An owner swings this rear cover of a pool cleaner up by 110° to reach the filter, about an axis at x -6, z 236 (mm; x rearward from mid-wheelbase, y from the centre plane, z up from the tread). It continues the body from a joint at x 12, where the body is 284 wide at z 194 and 264 at z 212, and rests on a sill that falls from z 188 there to z 160 at the body's rear end, x 166. Two hinge arms meet it at x 32 and 48, y ±72, z 230; a sunken centre panel, 117.5 wide, ending at x 121 with 37 radius corners and falling from z 241 to 220, meets it at x 70, z 226 and x 96, z 219, y ±72; it sees sun, chlorine and knocks, and 30,000 are made a year.

Knocks at the poolside decide the material: polycarbonate, injection moulded with a 2.8 mm wall. The grade must be UV-stabilised, because sun turns plain polycarbonate yellow and brittle. The shape is a shell of broad facets that carries on the body's lines. Its creases are rounded by about 1.6 mm.

At the sill the front edge stands 0.6 mm behind the joint line. It leans back by 1° toward the top, so the gap widens upward. The lower edge follows the sill.

The centre is left open for the panel. A collar of about 2.6 mm runs along the sides and rear of the opening and reaches 4 mm below the panel's surface, so it stiffens the cut edge and hides the panel's rim.

Eight bosses, 6.5 mm across, hang from the inside at the heights given: four for the hinge arms and four for the panel. Each has a blind hole 8.5 mm deep for a 2.9 mm thread-forming screw, so no screw shows outside.

CAD program (FreeCAD, mm):

```python
"""Lid."""

import math
import FreeCAD as App
import Part
from FreeCAD import Vector

DRAFT = 1  # degrees, on walls
FINE_DRAFT = 0.6  # on bosses and their holes
PILOT = {2.9: 2.3, 3.5: 2.7, 4.2: 3.3}  # cored holes for thread-forming screws
BOSS = {2.9: 6.5, 3.5: 7.5, 4.2: 8.5}
SEAM_Z = 150
SPLIT_X = 12
REAR_CREASES = [
    [(166, 0, 166), (165, 60, 166), (163, 105, 168), (156, 129, 174), (134, 140, 184), (102, 142, 190.5), (60, 142, 193.5), (SPLIT_X, 142, 194)],
    [(165, 0, 173), (164, 58, 173), (161, 102, 175), (153, 124, 181), (131, 134.5, 192), (99, 137, 200), (58, 137, 204), (SPLIT_X, 137, 205)],
    [(163, 0, 180), (162, 56, 180), (158, 98, 182), (149, 118, 188), (128, 128.5, 199), (95, 131.5, 208), (55, 132, 211.5), (SPLIT_X, 132, 212)],
]
LID_CREASES = [
    [(156, 0, 192), (154, 44, 192.5), (148, 76, 195.5), (136, 93, 203), (116, 100, 214.5), (88, 102, 225.5), (52, 102, 232), (SPLIT_X, 102, 235)],
    [(148, 0, 203), (146, 39, 203.5), (140, 66, 204.5), (129, 80, 209), (111, 86, 218), (86, 88, 227.5), (51, 88, 233.5), (SPLIT_X, 88, 236)],
    [(140, 0, 214.5), (138, 35, 215), (133, 59, 216), (123, 73, 219.5), (107, 80, 225.5), (84, 82, 233), (50, 82, 239.5), (SPLIT_X, 82, 243)],
    [(116, 0, 226), (115, 20, 226.5), (111, 35, 227.5), (104, 45, 230), (93, 52, 233.5), (76, 55, 238), (48, 55, 243), (SPLIT_X, 55, 245.5)],
]
SILL = [(0, 188), (67, 187.5), (102, 184.5), (137, 176), (158, 165.5), (175, 153)]  # x, z of the lid's lower edge; the line runs on past the body's rear end
RAIL_Z = 246.5
LID_WALL, OPENING_X, OPENING_Y, OPENING_R = 2.8, 122, 60, 38
PANEL = [(0, 241.5), (66, 235.5), (130, 216.5)]  # x, z of the sunken centre
PANEL_EARS = [(70, 226), (96, 219)]
HINGE_Y = 72
ARM_SEAT_Z = 230
ARM_SCREWS = (32, 48)


def lean(height, draft=DRAFT):
    return abs(height) * math.tan(math.radians(draft))


def oblong(x0, x1, y0, y1, z, r, inset=0):
    """A rounded rectangle at height z."""
    centres = [(x1 - r, y1 - r), (x0 + r, y1 - r), (x0 + r, y0 + r), (x1 - r, y0 + r)]
    arcs = [Part.makeCircle(r - inset, Vector(x, y, z), Vector(0, 0, 1), 90 * i, 90 * i + 90) for i, (x, y) in enumerate(centres)]
    edges = []
    for arc, following in zip(arcs, arcs[1:] + arcs[:1]):
        edges += [arc, Part.makeLine(arc.Vertexes[-1].Point, following.Vertexes[0].Point)]
    return Part.Wire(edges)


def posts(spots, z0, z1, d, draft=FINE_DRAFT):
    """Round posts, d across at z1 and thicker toward z0."""
    way = Vector(0, 0, math.copysign(1, z1 - z0))
    return [Part.makeCone(d / 2 + lean(z1 - z0, draft), d / 2, abs(z1 - z0), Vector(x, y, z0), way) for x, y in spots]


def holes(spots, z0, z1, d, draft, lead):
    """Cored holes that open at z0, with a lead-in there."""
    mouth = d + 2 * lean(z1 - z0, draft) - 0.2
    return posts(spots, z0, z1, d, draft) + posts(spots, z0, z0 + math.copysign(lead + 0.1, z1 - z0), mouth, 45)


def pilots(spots, z0, z1, screw):
    """Drafted holes for thread-forming screws, open at z0."""
    return holes(spots, z0, z1, PILOT[screw] + 0.1 - 2 * lean(z1 - z0, FINE_DRAFT), FINE_DRAFT, 0.4)


def across(profile, y0, y1):
    """A side outline in the XZ plane, drawn across the product."""
    return Part.Face(profile).translated(Vector(0, y0, 0)).extrude(Vector(0, y1 - y0, 0))


def under(curve, drop=0):
    """All that lies under a side line that is lowered by drop."""
    points = [Vector(x, 0, z - drop) for x, z in curve]
    if len(points) > 3:
        line = Part.BSplineCurve()
        line.interpolate(points)
    else:
        line = Part.Arc(*points)
    foot = Part.makePolygon([points[-1], Vector(points[-1].x, 0, 0), Vector(points[0].x, 0, 0), points[0]])
    return across(Part.Wire([line.toShape(), *foot.Edges]), -200, 200)


def behind(x):
    corners = [(250, 0), (x - lean(SILL[0][1]), 0), (x + lean(300 - SILL[0][1]), 300), (250, 300), (250, 0)]
    return across(Part.makePolygon([Vector(px, 0, pz) for px, pz in corners]), -200, 200)


def level(plan, z):
    """A plan outline as a flat row."""
    return [Vector(x, y, z) for x, y in plan]


def outward(row):
    along = [b - a for a, b in zip(row, row[2:])]
    return [Vector(1, 0, 0), *(Vector(t.y, -t.x, 0).normalize() for t in along), Vector(0, 1, 0)]


def inset(rows, wall):
    """The rows one wall further in; the first and the last stay flat."""
    if not wall:
        return rows
    moved = []
    for k, row in enumerate(rows):
        new = []
        for i, p in enumerate(row):
            along = Vector(0, 1, 0) if i == 0 else Vector(-1, 0, 0) if i == len(row) - 1 else row[i + 1] - row[i - 1]
            normals = [along.cross(rows[j + 1][i] - rows[j][i]).normalize() for j in (k - 1, k) if 0 <= j < len(rows) - 1]
            if len(normals) == 2:
                new.append(p - (normals[0] + normals[1]) * (wall / (1 + normals[0].dot(normals[1]))))
            else:
                flat = Vector(normals[0].x, normals[0].y, 0)
                new.append(p - flat * (wall / flat.Length ** 2))
        moved.append(new)
    return moved


def eased(rows, radius):
    """Each crease rounded over about that radius."""
    out = [rows[0]]
    for before, row, after in zip(rows, rows[1:], rows[2:]):
        down = [(a - p) * min(radius / (a - p).Length, 0.3) for a, p in zip(before, row)]
        up = [(a - p) * min(radius / (a - p).Length, 0.3) for a, p in zip(after, row)]
        out += [[p + d for p, d in zip(row, down)], [p + (d + u) * 0.25 for p, d, u in zip(row, down, up)], [p + u for p, u in zip(row, up)]]
    return out + [rows[-1]]


STATIONS = [0, 55, 100, 125, 152, 183, 228, 290]  # run of a crease at each of its points


def horseshoe(row):
    """The smooth cubic through a row and its mirror image, along x at both ends."""
    points = [Vector(p.x, -p.y, p.z) for p in row[:0:-1]] + list(row)
    knots = [float(-s) for s in STATIONS[:0:-1]] + [float(s) for s in STATIONS]
    handle = Vector((row[-2].x - row[-1].x) / 3, 0, 0)
    poles = [points[0], points[0] + handle, *points[1:-1], points[-1] + handle, points[-1]]
    run = [knots[0]] * 3 + knots + [knots[-1]] * 3
    # settle the inner poles until the curve meets every point
    for _ in range(100):
        for i in range(1, len(points) - 1):
            a, b, t, c, d = run[i + 1:i + 6]
            left = (c - t) ** 2 / ((c - a) * (c - b))
            right = (t - b) ** 2 / ((d - b) * (c - b))
            poles[i + 1] = (points[i] - poles[i] * left - poles[i + 2] * right) * (1 / (1 - left - right))
    curve = Part.BSplineCurve()
    curve.buildFromPolesMultsKnots(poles, [4] + [1] * (len(points) - 2) + [4], knots, False, 3)
    return curve.toShape(), points[0], points[-1]


def skin(rows):
    """The solid through those rows; it ends flat at the lid's joint."""
    wires = []
    for row in rows:
        front, start, end = horseshoe(row)
        wires.append(Part.Wire([front, Part.makeLine(end, start)]))
    return Part.makeLoft(wires, True, True)


def skirt(creases, z):
    """The row at which the skirt under the lowest crease reaches z."""
    row = [Vector(*p) for p in creases[0]]
    return [Vector(p.x, p.y, z) + out * lean(p.z - z) for p, out in zip(row, outward(row))]


def rows_of(creases):
    return [[Vector(*p) for p in crease] for crease in creases]


def opening(inset0, z0, inset1, z1):
    """The ruled solid between two outlines of the opening."""
    wires = [oblong(-60, OPENING_X, -OPENING_Y, OPENING_Y, z, OPENING_R, i) for i, z in ((inset0, z0), (inset1, z1))]
    return Part.makeLoft(wires, True, True)


def lid_body(wall=0):
    """The lid as one solid, or its room at that wall. The flat end above the rim falls away with the opening."""
    chimney = [(x * 0.8 + SPLIT_X * 0.2, y * 0.5) for x, y, z in LID_CREASES[-1]]
    rows = inset([skirt(REAR_CREASES, SEAM_Z - wall), *rows_of(REAR_CREASES + LID_CREASES), level(chimney, RAIL_Z + 3)], wall)
    if wall:
        rows[-1] = level(chimney, RAIL_Z + 3 - wall)
    return skin(rows if wall else eased(rows[:-1], 1.6) + rows[-1:])


def lid_bosses():
    """Where each pair of bosses stands, and the height of its seat."""
    return [([(x, -HINGE_Y), (x, HINGE_Y)], z) for x, z in [*((x, ARM_SEAT_Z) for x in ARM_SCREWS), *PANEL_EARS]]


collar = opening(-LID_WALL + 0.9, 200, -LID_WALL - 0.3, 260).cut(under(PANEL, 4))

room = lid_body(LID_WALL).cut(collar)
for spots, z in lid_bosses():
    for post in posts(spots, 255, z, BOSS[2.9]):
        room = room.cut(post)

lid = lid_body().common(behind(SPLIT_X + 0.6))
lid = lid.cut(room)
lid = lid.cut(under(SILL))
lid = lid.cut(opening(0.7, 200, -0.5, 260))
for spots, z in lid_bosses():
    for hole in pilots(spots, z, z + 8.5, 2.9):
        lid = lid.cut(hole)

result = lid
Part.show(result)
```
